On each flank of a sewer robot's carriage a block carries the ends of two axles 300 mm apart and keeps sewage out of the housing; 24 are needed a year. Taking the front axle's centre on the carriage's flat wall as datum, the wall has M5 threads at -30, 30, 110, 190, 270 and 330 mm along and 6 mm dowels at 48 and 252, all at axle height, and a 29 mm hole round each axle; a deck lies 22 mm above, a floor plate 23 mm below, and turning parts begin 47 mm out. Each 20 mm axle runs in a 20 × 32 × 7 bearing, 21 to 28 mm from the wall, and two 20 × 35 × 7 lip seals outside it. A bearing sees 450 N, and the wheels need ballast low down, at least 5 kg in each block.

The ballast decides the material. In the 45 mm between deck and floor, an aluminium block of this size would weigh 1.8 kg; in brass it weighs 5.8 kg. Brass also needs no coating, though sewage tarnishes it, and cuts easily.

The block is milled to 398 × 42.5 × 46 mm. The 32 mm bearing leaves 5 mm of metal below it, where a 47 mm one would be taller than the block. Its seat is bored 28 mm deep from the wall side, up to a 3 mm web. The seals' seat is 15 mm deep from the outside, for two seals and 1 mm of room. Bearing seats and dowel holes are made in one set-up, so both axles stay parallel.

A groove round each axle takes a 35 × 1.5 O-ring against the wall. Six M5 heads lie sunk in the outer face. The lower corners are sloped off at both ends.

The part in CadQuery (millimetres):

```python
"""Side block, lying on its wall face: x runs along the carriage from the front axle, y up (BLOCK_Z) and z out from the wall."""

import math
import cadquery as cq

METRIC = {2: (0.4, 3.8, 1.5, 2.2, 4.4), 3: (0.5, 5.5, 2.5, 3.4, 6), 4: (0.7, 7, 3, 4.5, 8), 5: (0.8, 8.5, 4, 5.5, 9.5), 6: (1, 10, 5, 6.6, 11), 8: (1.25, 13, 6, 9, 15), 10: (1.5, 16, 8, 11, 18)}
LEAD = 0.4  # lead-in of seats and spigots
DOWEL = 6
DOWEL_LENGTH = 16
DOWEL_FREE = DOWEL + 0.02  # reamed F7
GROOVES = {1.5: (2.1, 1.15), 2: (2.7, 1.55)}  # ISO 3601, by cord: width, depth
WHEELBASE = 300
FRONT = -49
CASE_X = 57
BLOCK_WIDTH, BLOCK_Z, BLOCK_SLOPE = 46, (-21, 21.5), (18, 9)
BLOCK_SCREWS, BLOCK_DOWELS, BLOCK_SINK = (-30, 30, 110, 190, 270, 330), (48, 252), 8.5
AXLE_BEARING_X, BEARING_D, BEARING_WIDTH, AXLE_SEAL_D, AXLE_SEAL_WIDTH = 78, 32, 7, 35, 7  # bearing 6804: inner face, seat, width; seals DIN 3760


def turned(*points):
    """A solid turned about Z from (radius, z) points."""
    return cq.Workplane("XZ").polyline(points).close().revolve(360, (0, 0), (0, 1))


(low, high), (run, rise), back = BLOCK_Z, BLOCK_SLOPE, WHEELBASE - FRONT
axles = [(0, 0), (WHEELBASE, 0)]
clear, head = METRIC[5][3:]

block = (
    cq.Workplane("XY")
    .polyline([(FRONT, high), (FRONT, low + rise), (FRONT + run, low), (back - run, low), (back, low + rise), (back, high)])
    .close()
    .extrude(BLOCK_WIDTH)
    .faces(">Z")
    .workplane(origin=(0, 0, 0))
    .pushPoints([(x, 0) for x in BLOCK_SCREWS])
    .cboreHole(clear, head, BLOCK_SINK)
)

bearing_end = AXLE_BEARING_X + BEARING_WIDTH - CASE_X
seal_end = BLOCK_WIDTH - (2 * AXLE_SEAL_WIDTH + 1)  # two seals DIN 3760 20 x 35 x 7
axle_bore = turned(
    (0, 0),
    (BEARING_D / 2 + LEAD, 0),
    (BEARING_D / 2, LEAD),
    (BEARING_D / 2, bearing_end),
    (29 / 2, bearing_end),
    (29 / 2, seal_end),
    (AXLE_SEAL_D / 2, seal_end),
    (AXLE_SEAL_D / 2, BLOCK_WIDTH - LEAD),
    (AXLE_SEAL_D / 2 + LEAD, BLOCK_WIDTH),
    (0, BLOCK_WIDTH),
)
for x, y in axles:
    block = block.cut(axle_bore.translate((x, y, 0)))

# O-rings 35 x 1.5
groove_width, groove_depth = GROOVES[1.5]
block = block.cut(
    cq.Workplane("XY")
    .pushPoints(axles)
    .circle((36.5 + groove_width) / 2)
    .circle((36.5 - groove_width) / 2)
    .extrude(groove_depth)
)

depth = DOWEL_LENGTH / 2 + 0.5
core = round(DOWEL_FREE - 0.2, 1)
dowel_hole = turned(
    (0, 0),
    (DOWEL_FREE / 2 + LEAD, 0),
    (DOWEL_FREE / 2, LEAD),
    (DOWEL_FREE / 2, depth),
    (core / 2, depth),
    (core / 2, depth + 0.7),
    (0, depth + 0.7 + core / 2 * math.tan(math.radians(20))),
)
for x in BLOCK_DOWELS:
    block = block.cut(dowel_hole.translate((x, 0, 0)))

result = block
```
